We need a diagonal that stiffens a wheel leg on a small field cart. The leg hangs from a horizontal rail; both are 25.4 mm square aluminium T-slot with 6.5 mm slots.

Datum: the inside corner where the leg's rear face meets the rail's underside. The diagonal's centre line meets the rail 436 mm behind the datum and the leg 436 mm below it, at 45°. Its side face must lie flush with theirs.

Two flat plates join it there with M6 screws and slot nuts. Their holes lie on its centre line, 45 and 96 mm from the upper end and 55 mm from the lower end.

It carries up to 0.7 kN along its length. Expect wet soil and fertilizer drips. We build eight a year.

The joining plates already expect a 25.4 mm T-slot face, so the same 6063-T6 rail is the simplest diagonal. Its slots take the nuts anywhere along the length, and it needs no holes.

The centre line is 436 / sin 45° = 616.6 mm long. Both ends are mitred at 45° to bear fully on the leg and the rail. That makes the long side 642 mm and the short side 591 mm.

Strength does not set the section. With about 295 mm² of metal, 0.7 kN gives 2.4 MPa. Matching the neighbours' faces does.

Two saw cuts make the part, with no tooling. The mitres must lean opposite ways, so that both open toward the same long side.

The part in OpenSCAD (millimetres):

```openscad
// Brace. Mitred at both ends; its long side lies at -x, away from the inside corner of leg and rail.
//
// The origin is not that corner: z = 0 is where the centre line meets the rail, and z runs along it down to the leg.

$fn = 96;

RAIL = 25.4;
RAIL_CORNER = 1.5;
RAIL_BORE = 5;
SLOT = 6.5;
SLOT_LIP = 2.2;
SLOT_ROOM = 14.4;
SLOT_WEB = 1.6;
RAIL_CORE = 9;
BRACE_ANGLE = 45;
BRACE_RISE = 436;  // of its centre line, from the leg up to the rail
BRACE = BRACE_RISE / sin(BRACE_ANGLE);
eps = 0.01;

// One T-slot, open at +y.
module slot() {
    face = RAIL / 2;
    lip = RAIL / 2 - SLOT_LIP;
    core = RAIL_CORE / 2;
    half = [
        [SLOT / 2, face + eps],
        [SLOT / 2, lip],
        [SLOT_ROOM / 2, lip],
        [SLOT_ROOM / 2, SLOT_ROOM / 2 + SLOT_WEB],
        [core - SLOT_WEB, core]
    ];
    polygon(concat(half, [for (i = [len(half) - 1:-1:0]) [-half[i][0], half[i][1]]]));
}

module rail_section() {
    difference() {
        offset(r = RAIL_CORNER)
            square(RAIL - 2 * RAIL_CORNER, center = true);
        for (a = [0:90:270])
            rotate(a) slot();
        circle(d = RAIL_BORE);
    }
}

// Side view of the brace between its two mitres, wider than the rail.
module mitres() {
    rotate([90, 0, 0])
        linear_extrude(2 * RAIL, center = true)
            polygon([
                [-RAIL, -RAIL],
                [RAIL, RAIL],
                [RAIL, BRACE - RAIL],
                [-RAIL, BRACE + RAIL]
            ]);
}

intersection() {
    translate([0, 0, -RAIL])
        linear_extrude(BRACE + 2 * RAIL)
            rail_section();
    mitres();
}
```
